- Closes the front of a robot's round base and lets its sensors look out.
- Datum: robot axis and floor; front is −y.
- Lidar: hangs at y −224 from above, 41.5 mm across, with its window from 167 to 193 mm up. It needs 240° of clear view. The cover must come off forward with the lidar in place.
- Two depth cameras look out at x ±65, y −221, 107 mm up, turned 36° outward and tilted 10° up. Each looks through a 78 × 21 mm pane, glued to the back of this cover.
- A white frame, the collar, lies outside, with an inner radius of 252 mm. Its screw bosses point back at x 0 and ±178, 77 mm up, and at x ±80 and ±195, 213 mm up. Screws come from behind.
- A plate of radius 247 mm lies above, from 223 mm. A second plate of that radius, from 70 to 75 mm, has a 17 mm wide notch for each of the three lower cups and its bracket. The rear shell begins at y −2.2. The skirt lies below, up to 53.7 mm.
- Wiped daily; moulds without moving cores.
- 1,500 a year.

Everything here must open along one line, front to back, both for the mould and for removal past the lidar. ABS with a 3 mm wall is injection moulded that way, at a radius of 251.7 mm so that it slips inside the frame.

The lidar's slot is 29 mm high at the front, from 164 to 193 mm, behind a bevelled upper lip. It narrows towards its ends, 57 mm ahead of the robot's middle, which leaves nearly 250° of view. A 43 mm notch in its roof lets the lidar hang in. The notch is open to the back, so the cover slides off forward.

Each camera looks through a facet sunk into the curve and turned 36° with it. The 72 × 15 mm slot is cut straight back and not square to the facet; otherwise the mould would need a moving core.

Seven screw cups meet the frame's bosses. The front stops at 222 mm, below the plate. Only the two rear ends rise higher, outside the plate's edge.

CAD program (FreeCAD, mm):

```python
"""Fascia. Black front of the base, with the lidar's slot and the cameras' pockets."""

import math
import FreeCAD as App
import Part
from FreeCAD import Vector

BODY_R = 255
CROWN_Z = 993  # centre of the sphere
WALL = 3
SEAM = 0.3
INNER_R = BODY_R - WALL
LINER_R = INNER_R - SEAM  # what lies just under a skin
SHUT = 3  # lean of the edges along which a mould's halves slide shut
BLEND = WALL / 2  # radius in the corners between walls
BAND_Z = 54
COLLAR_Z = 297
COLLAR_CORNER = 30
RIM_Z = 301
SLOT_FLOOR = (164, 168)  # at the front and at its ends
SLOT_ROOF = (194, 187)
SLOT_END = -48
SLOT_BACK = (60, -172)
FASCIA_Z = 222
FASCIA_FOOT = BAND_Z + 0.5  # leaves room over the skirt for the vestige of its gate
FLANK_Y = -2.5  # where white meets black at the sides
EAR_Y = -COLLAR_CORNER - 8  # the fascia rises behind the collar's upper corners
COLLAR_SCREW_X, COLLAR_SCREW_Z = (-195, -80, 80, 195), 213
CAMERA_AT = (65, -221, 107)
CAMERA_YAW, FACET_PITCH = 36, 25
CAMERA_SLOT = (72, 15)
CAMERA_FRAME = (80, 24, 0.5, 3)  # sunk round the slot: width, height, depth and rise
POCKET_Z = (95, 156)
POCKET_INNER = 22
POCKET_OUTER = 47
LIDAR_Y = -224
LIDAR_HOLE = 43
SCREW_PASS = 3.3
BOSS_L = 12
CUP_D, CUP_FLOOR = 7, 2.2
FOOT_X, FOOT_Z = (-178, 0, 178), 77  # lower fixings of the fascia and collar
SIDES = (-1, 1)
FORE = Vector(0, -1, 0)
SKY = Vector(0, 0, 1)
GROUND = Vector(0, 0, -1)


def sin(degrees):
    return math.sin(math.radians(degrees))


def cos(degrees):
    return math.cos(math.radians(degrees))


def tan(degrees):
    return math.tan(math.radians(degrees))


def skin_depth(x, z, r=INNER_R):
    """How far the capsule of radius r stands from the plane y = 0."""
    return math.sqrt(r * r - x * x - max(z - CROWN_Z, 0) ** 2)


def peg(at, way, d, length, draft=0):
    """A round body that starts d across at a point and widens by its draft."""
    if draft:
        return Part.makeCone(d / 2, d / 2 + length * tan(draft), length, at, way)
    return Part.makeCylinder(d / 2, length, at, way)


def outline(*points):
    """A flat face through points."""
    return Part.Face(Part.makePolygon([*points, points[0]]))


def along(edge, u):
    """The point at a fraction of an edge."""
    return edge.valueAt(edge.FirstParameter + u * (edge.LastParameter - edge.FirstParameter))


def lies_on(edge, body):
    """Whether an edge runs in the skin of a solid."""
    return all(body.Shells[0].distToShape(Part.Vertex(along(edge, u)))[0] < 0.01 for u in (0.3, 0.7))


def blended(body, tool):
    """A body with another cut away, and rounded where the two meet."""
    both = body.cut(tool).Solids[0]
    return both.makeFillet(BLEND, [e for e in both.Edges if lies_on(e, tool) and lies_on(e, body)]).Solids[0]


def rounded(width, height, radius):
    x, y = width / 2 - radius, height / 2 - radius
    corners = [(x, y, 0), (-x, y, 90), (-x, -y, 180), (x, -y, 270)]
    arcs = [Part.makeCircle(radius, Vector(u, v, 0), SKY, a, a + 90) for u, v, a in corners]
    edges = []
    for arc, following in zip(arcs, arcs[1:] + arcs[:1]):
        edges += [arc, Part.makeLine(along(arc, 1), along(following, 0))]
    return Part.Face(Part.Wire(edges))


def cup(seat, way, length, d=CUP_D):
    """The outside of a screw's cup, from the face that it seats with towards its mouth."""
    return peg(seat, way, d + 2 * CUP_FLOOR, length, 1)


def cup_room(seat, way, length, d=CUP_D, hole=SCREW_PASS, floor=CUP_FLOOR):
    """The room for the collar's boss in that cup, and the screw's hole through its floor."""
    return peg(seat + way * floor, way, d, length, 1).fuse(peg(seat, way, hole, floor + 1))


def sideways(*corners, half=BODY_R + 20):
    """A side view (y, z) drawn right through the robot."""
    return outline(*[Vector(-half, y, z) for y, z in corners]).extrude(Vector(2 * half, 0, 0))


def foot_seat(x, z=FOOT_Z):
    """The back of one of the fascia's screw cups."""
    return Vector(x, BOSS_L + CUP_FLOOR - round(skin_depth(x, 0)), z)


BAND_SEATS = [foot_seat(x) for x in FOOT_X]
COLLAR_SEATS = [foot_seat(x, COLLAR_SCREW_Z) for x in COLLAR_SCREW_X]


def lidar_slot(grow=0):
    """The wedge that the lidar sweeps, with a bevelled upper lip."""
    reach = -BODY_R - 10
    gap = sideways((reach, SLOT_FLOOR[0] - grow), (SLOT_END + 8, SLOT_FLOOR[1] - grow), (SLOT_END + 8, SLOT_ROOF[1] + grow), (reach, SLOT_ROOF[0] + grow))
    lip = outline(Vector(LINER_R - 22 - 1.4 * grow, 0, 180), Vector(LINER_R + 8, 0, 180), Vector(LINER_R + 8, 0, 210 + 1.4 * grow))
    bevel = lip.revolve(Vector(0, 0, 0), SKY, 360)
    x, y = SLOT_BACK
    half = [(BODY_R + 5, reach - 5), (BODY_R + 5, SLOT_END + 1.18 * grow), (x - 0.29 * grow, y + grow)]
    corners = half + [(-u, v) for u, v in reversed(half)]
    plan = outline(*[Vector(u, v, 0) for u, v in corners]).extrude(Vector(0, 0, CROWN_Z))
    plan = plan.makeFillet(80 - grow, [e for e in plan.Edges if 1 < abs(e.CenterOfMass.x) < x + 1])
    slot = gap.fuse(bevel).common(plan).Solids[0]
    back = []
    for e in slot.Edges:
        middle = along(e, 0.5)
        if e.BoundBox.XLength > 1 and y - 1 <= middle.y <= 0 and abs(middle.x) <= LINER_R:
            back.append(e)
    return slot.makeFillet(BLEND + grow, back).Solids[0]


def camera_plane(side, pitch=FACET_PITCH):
    """The facet that a depth camera looks through."""
    x, y, z = CAMERA_AT
    look = Vector(side * sin(CAMERA_YAW) * cos(pitch), -cos(CAMERA_YAW) * cos(pitch), sin(pitch))
    across = Vector(cos(CAMERA_YAW), side * sin(CAMERA_YAW), 0)
    return App.Placement(Vector(side * x, y, z), App.Rotation(across, look.cross(across), look, "ZXY"))


def camera_pockets(grow=0):
    facet, middle = camera_plane(1), Vector(sin(22), -cos(22), 0)
    faces = [
        (facet.Base, facet.Rotation.multVec(SKY)),
        (facet.multVec(Vector(POCKET_OUTER, 0, 0)), Vector(-0.37, -0.81, 0.46)),
        (Vector(POCKET_INNER, -LINER_R, 0), Vector(cos(12), -sin(12), 0)),
        (middle * LINER_R + Vector(0, 0, POCKET_Z[0] - 1), middle * 0.06 + SKY),
        (middle * LINER_R + Vector(0, 0, POCKET_Z[1]), middle * 0.3 + GROUND),
    ]
    pocket = Part.makeBox(420, 185, 170, Vector(-20, -285, 50))
    for origin, normal in faces:
        kept = Part.makeCylinder(1000, 1000, origin - normal * (grow / normal.Length), normal)
        pocket = pocket.common(kept).Solids[0]
    pocket = pocket.makeFillet(5 + grow, [e for e in pocket.Edges if e.CenterOfMass.y > -284]).Solids[0]
    return [pocket, pocket.mirror(Vector(0, 0, 0), Vector(1, 0, 0))]


def camera_slots():
    width, height = CAMERA_SLOT
    r = height / 2
    x = width / 2 - r
    slot = Part.Face(Part.Wire([
        Part.makeLine(Vector(-x, -r, 0), Vector(x, -r, 0)),
        Part.Arc(Vector(x, -r, 0), Vector(x + r, 0, 0), Vector(x, r, 0)).toShape(),
        Part.makeLine(Vector(x, r, 0), Vector(-x, r, 0)),
        Part.Arc(Vector(-x, r, 0), Vector(-x - r, 0, 0), Vector(-x, -r, 0)).toShape(),
    ]))
    lift = App.Placement(Vector(0, 0, 0.5), App.Rotation())
    return [slot.transformed((camera_plane(s) * lift).toMatrix()).extrude(Vector(0, 6, 0)) for s in SIDES]


def camera_frames():
    width, height, depth, rise = CAMERA_FRAME
    frame = rounded(width, height, 3)
    sink = App.Placement(Vector(0, rise, -depth), App.Rotation())
    return [frame.transformed((camera_plane(s) * sink).toMatrix()).extrude(Vector(0, -3, 0)) for s in SIDES]


def fascia_body():
    return peg(Vector(0, 0, BAND_Z - 10), SKY, 2 * LINER_R, RIM_Z).cut([lidar_slot(), *camera_pockets()]).Solids[0]


def fascia_room():
    """The room behind the fascia's wall, rounded along the slot and the pockets."""
    room = peg(Vector(0, 0, BAND_Z - 10), SKY, 2 * (LINER_R - WALL), RIM_Z)
    for tool in (lidar_slot(WALL), *camera_pockets(WALL)):
        room = blended(room, tool)
    near = Part.Vertex(Vector(0, 3 * WALL - LINER_R, SLOT_ROOF[0] + WALL))
    knee = min(room.Edges, key=lambda e: e.distToShape(near)[0])  # between the slot's roof and its bevel
    return room.makeFillet(BLEND, [knee]).Solids[0]


def lidar_way():
    """Open to the back, so that the fascia slides off past the lidar."""
    half, end = LIDAR_HOLE / 2, SLOT_BACK[1] + 2 * WALL
    mouth = half + (end - LIDAR_Y) * tan(SHUT)
    z = SLOT_FLOOR[0] + 2.3
    left, right = Vector(-half, LIDAR_Y, z), Vector(half, LIDAR_Y, z)
    sides = Part.makePolygon([left, Vector(-mouth, end, z), Vector(mouth, end, z), right])
    front = Part.Arc(right, Vector(0, LIDAR_Y - half, z), left).toShape()
    return Part.Face(Part.Wire([*sides.Edges, front])).extrude(Vector(0, 0, 50))


def fascia_view():
    reach = -BODY_R - 5
    return sideways((reach, FASCIA_FOOT), (FLANK_Y, FASCIA_FOOT), (FLANK_Y, COLLAR_Z), (EAR_Y, COLLAR_Z), (EAR_Y - 12, FASCIA_Z), (reach, FASCIA_Z))


fascia = fascia_body().cut(fascia_room())
fascia = fascia.common(fascia_view())
fascia = fascia.cut([*camera_slots(), *camera_frames(), lidar_way()])
within = Part.makeCylinder(LINER_R - 1, CROWN_Z)
fascia = fascia.fuse([cup(seat, FORE, 2 * BOSS_L).common(within) for seat in BAND_SEATS + COLLAR_SEATS]).removeSplitter()
fascia = fascia.cut([cup_room(seat, FORE, 2 * BOSS_L) for seat in BAND_SEATS + COLLAR_SEATS])

result = fascia
Part.show(result)
```
